On each side of an indoor robot, an arm lets a rear wheel rise 4° over an uneven floor. From the pivot's axis, x to the rear and y up, it takes a flanged bush 12 mm across and 14 mm long under its 1 mm flange, and the M8 stud of the wheel's axle at (70, 0), whose 12 mm shoulder bears on the arm's outer face. A spring 11 mm across pushes down with 40 N at x 35; it is 25.5 mm long as fitted and its upper end is at y 29.5. At rest the arm must stand on a ledge of the frame at y -30, free for it from x 64 rearward. The wheel carries 19 N, and up to 65 N when someone presses on the robot, 31 mm outboard of the arm's middle. There are 17.5 mm between the frame's wall, on which the flange bears, and the nearest circuit board. Two are needed a year.

The wheel runs true only if the axle's thread is parallel to the bush, so the arm is milled from 6061-T6 with outline, bush seat and thread cut in one set-up. The axle's shoulder draws up against the outer face, which must be square to the bush: both faces are milled flat and parallel first, and the arm lies on one of them for that set-up.

It is 14 mm thick, which with the flange takes 15 of the 17.5 mm. That gives the bush its full length and the M8 stud 12 mm of thread past its relief groove against the wheel's overhang. The bar is 16 mm high, and the 65 N twists it with 2 N m, only a few MPa. The pivot's boss is 20 mm across, which leaves 4 mm round the bush.

A 6 mm wide foot reaches down to y -30, right under the axle. The spring alone presses it down with 40 × 35/70 = 20 N. With the wheel's weight that exceeds the 19 N from the floor, so the arm stays down on a flat one.

The spring stands in a pocket 11.5 mm across and 4 mm deep. Both faces are alike, so one shape serves left and right.

The model, in build123d:

```python
"""Swing arm. Along x from its pivot, with y up. Both faces are alike, so one piece serves both sides."""

import math
from build123d import *

EDGE = 0.5  # lead-in chamfers
LEG_SEAT_H = 60
RAIL_BOLT_Y = (-55, 55)
REAR_Y = 90
ARM_L = 70
ARM_T = 14
ARM_H = 16
ARM_BOSS_D, ARM_FOOT_W, ARM_R = 20, 6, 5
ARM_BUSH_D = 12
ARM_Y = REAR_Y - ARM_L
SPRING_Y, SPRING_SEAT_D, SPRING_SEAT = RAIL_BOLT_Y[1], 11.5, 4  # the spring's place along the robot, and its pocket in the arm's top
SIDES = (-1, 1)
UNDER = (Align.CENTER, Align.CENTER, Align.MAX)
CUT = Mode.SUBTRACT


def place(origin, up=(0, 0, 1), across=None):
    """A place whose z points along up and whose x points along across."""
    return Plane(origin, x_dir=across or ((0, 1, 0) if up[0] else (1, 0, 0)), z_dir=up).location


def arm_outline():
    with BuildSketch() as outline:
        Circle(ARM_BOSS_D / 2)
        with Locations((ARM_L / 2, 0)):
            SlotCenterToCenter(ARM_L, ARM_H)
        with Locations((ARM_L, -LEG_SEAT_H / 4)):
            SlotOverall(LEG_SEAT_H / 2, ARM_FOOT_W, rotation=90)
        fillet([v for v in outline.vertices() if ARM_H / 4 < abs(v.Y) < ARM_H and not math.isclose(v.X, ARM_L)], ARM_R)
    return outline.sketch


with BuildPart() as arm:
    extrude(arm_outline(), amount=ARM_T / 2, both=True)
    Hole(ARM_BUSH_D / 2)
    with Locations(*[place((0, 0, s * ARM_T / 2), (0, 0, s)) for s in SIDES]):
        Cone(ARM_BUSH_D / 2, ARM_BUSH_D / 2 + EDGE, EDGE, align=UNDER, mode=CUT)
    with Locations((ARM_L, 0)):
        Hole(4)
    with Locations(place((SPRING_Y - ARM_Y, ARM_H / 2, 0), (0, 1, 0))):
        Cylinder(SPRING_SEAT_D / 2, SPRING_SEAT, align=UNDER, mode=CUT)

result = arm.part
```
